We need the cam of an indexing gearbox, 600 a year. Measure from the cam's centre. The roller wheel's axis crosses the cam's at 90°, 80 mm away. The wheel has eight rollers, 45° apart and 22 mm across, reaching from 39 to 51 mm from its axis, on a hub 78 mm across. Every cam turn gives 90° of rest, then 270° of modified sine travel through 45°. At rest two rollers stand astride the centre, and in that position the wheel is lowered into mesh along its own axis. The centre distance can be closed by 0.4 mm to take out play. The shaft is 36 mm, with a 10 x 8 key that faces the wheel at mid rest; it clamps the cam between faces 60 mm apart. A roller pushes with up to 1,900 N. The oil bay is 100 mm high. No machine here can grind the track after hardening.

Hard flanks are needed without grinding them, so the blank is turned from 31CrMoV9 and its track milled on five axes from the ground bore. It is then nitrided, which distorts little, and polished.

The cam is 90 mm across, with a waist 40 mm from the wheel's axis, 1 mm clear of the hub. At rest a rib stands between two rollers, about 9 mm wide at the crest and 19 mm at their tips. Because it tapers, closing the centre distance removes the play.

Behind each roller the groove has 0.3 mm of room, so the roller bears on one flank at a time. Round the rest, the outer walls are cut away over 255° at each end; otherwise the wheel could not be lowered in. Track corners have a 3 mm radius. The keyway lies under the rest, with about 5 mm of steel over its corners.

The part in build123d (millimetres):

```python
"""Cam."""

from math import cos, pi, radians, sin
from build123d import *

CENTRES = 80
STOPS, MOTION = 8, 270  # stations, and cam degrees for each step
STEP, DWELL = 360 / STOPS, 360 - MOTION
LEAD_IN = 0.8
CAM_KEY = (10, 8, 40, 5)
CAM_BORE = 36
CAM_D, CAM_HALF, THROAT_R = 90, 30, 40
CAM_KEYWAY_TOP = CAM_BORE / 2 + 3.3  # DIN 6885
ROLLER_D = 22
ROLLER_END = 51
FLAT_R = 38
TRACK_PLAY, ROOT_R = 0.3, 3  # behind each roller, which bears only toward the line of centres; corner of the track
HANDOVER = 1.5  # within these degrees of that line a roller changes flanks, while its two neighbours hold the turret
EASE, EASE_OVER = 0.1, 3  # lead-in at the rib's ends, and its turret degrees
SPANS = 108  # between the sections of the track in one step
LIP_Z, LIP_R, LIP_FROM, LIP_ARC = 17, 33, -135, 255  # the track is open-sided round the dwell
FLIP = Rot(180, 0, 0)
CAM_OUTSIDE = [(CAM_D, -CAM_HALF, 0.5), (CAM_D, CAM_HALF, 0.5)]
CAM_INSIDE = [(CAM_BORE, -CAM_HALF, LEAD_IN), (CAM_BORE, CAM_HALF)]


def outline(outside, inside=()):
    """The closed half section (radius, z) of a turned piece, with its chamfers cut."""
    rows = [*outside, *reversed(inside or [(0, outside[0][1]), (0, outside[-1][1])])]
    points = [Vector(row[0] / 2, row[1]) for row in rows]
    path = []
    for k, (row, point) in enumerate(zip(rows, points)):
        neighbours = points[k - 1], points[(k + 1) % len(points)]
        path += [point + (p - point).normalized() * row[2] for p in neighbours] if len(row) > 2 else [point]
    return [(p.X, p.Y) for p in path]


def modified_sine(t):
    """Travel and velocity at time t of a step, all as fractions."""
    k = 4 + pi
    if t > 0.5:
        travel, velocity = modified_sine(1 - t)
        return 1 - travel, velocity
    if t < 1 / 8:
        return (pi * t - sin(4 * pi * t) / 4) / k, pi * (1 - cos(4 * pi * t)) / k
    phase = (pi + 4 * pi * t) / 3
    return (2 + pi * t - 9 / 4 * sin(phase)) / k, pi * (1 - 3 * cos(phase)) / k


def follower_angle(cam_angle):
    """A follower's angle from the line of centres and its rate, at a cam angle counted from mid dwell."""
    turns, rest = divmod(cam_angle - DWELL / 2, 360)
    travel, velocity = modified_sine(min(rest / MOTION, 1))
    return STEP * (turns + travel - 0.5), velocity * STEP / MOTION


def blend(t):
    return sin(min(max(t, 0), 1) * pi / 2) ** 2


def track_section(cam_angle):
    """The lines along which a roller touches the two flanks, joined by the track's floor."""
    angle, rate = follower_angle(cam_angle)
    along = Vector(-cos(radians(angle)), 0, sin(radians(angle)))
    across = Vector(along.Z, 0, -along.X)

    def contact(radius, offset):
        centre = Vector(CENTRES, 0, 0) + along * radius
        normal = (across * centre.X - Vector(0, radius * rate, 0)).normalized()
        return (centre + normal * offset).rotate(Axis.Z, cam_angle)

    ease = EASE * blend((abs(angle) - STEP - HANDOVER) / EASE_OVER)
    sides = []
    for way in (1, -1):
        half = way * (ROLLER_D / 2 + ease + TRACK_PLAY * blend((1 + way * angle / HANDOVER) / 2))
        flank = [contact(FLAT_R + (ROLLER_END - FLAT_R) * k / 4, half) for k in range(5)]
        root = [contact(ROLLER_END + ROOT_R * sin(a), half - way * ROOT_R * (1 - cos(a))) for a in (pi / 4, pi / 2)]
        sides.append(flank + root)
    points = sides[0] + sides[1][::-1]
    with BuildLine() as line:
        add(Edge.make_spline(points[:5], parameters=range(5)))
        Spline(points[4:7])
        Line(points[6:8])
        Spline(points[7:10])
        add(Edge.make_spline(points[9:], parameters=range(5)))
        Line(points[-1], points[0])
    return line.wire()


with BuildPart() as cam:
    with BuildSketch(Plane.XZ):
        Polygon(*outline(CAM_OUTSIDE, CAM_INSIDE), align=None)
        with Locations((CENTRES, 0)):
            Circle(THROAT_R, mode=Mode.SUBTRACT)
    revolve(axis=Axis.Z)
    # A follower enters, rests, crosses, rests and leaves
    for middle in (0, 360):
        revolve(Face(track_section(middle - DWELL / 2)), Axis.Z, DWELL, mode=Mode.SUBTRACT)
    for middle in (-360, 0, 360):
        sections = [track_section(middle + DWELL / 2 + MOTION * k / SPANS) for k in range(SPANS + 1)]
        add(Solid.make_loft(sections), mode=Mode.SUBTRACT)
    # Without its outer lips the dwell lets the turret be lowered into mesh
    for turn in (Rot(0, 0, 0), FLIP):
        with BuildSketch(Plane(turn * Rot(0, 0, LIP_FROM) * Location(Plane.XZ))):
            with Locations((LIP_R, LIP_Z)):
                Rectangle(ROLLER_D, ROLLER_D, align=Align.MIN)
        revolve(axis=Axis.Z.located(turn), revolution_arc=LIP_ARC, mode=Mode.SUBTRACT)
    Box(CAM_KEYWAY_TOP, CAM_KEY[0], 2 * CAM_HALF, align=(Align.MIN, Align.CENTER, Align.CENTER), mode=Mode.SUBTRACT)

result = cam.part
```
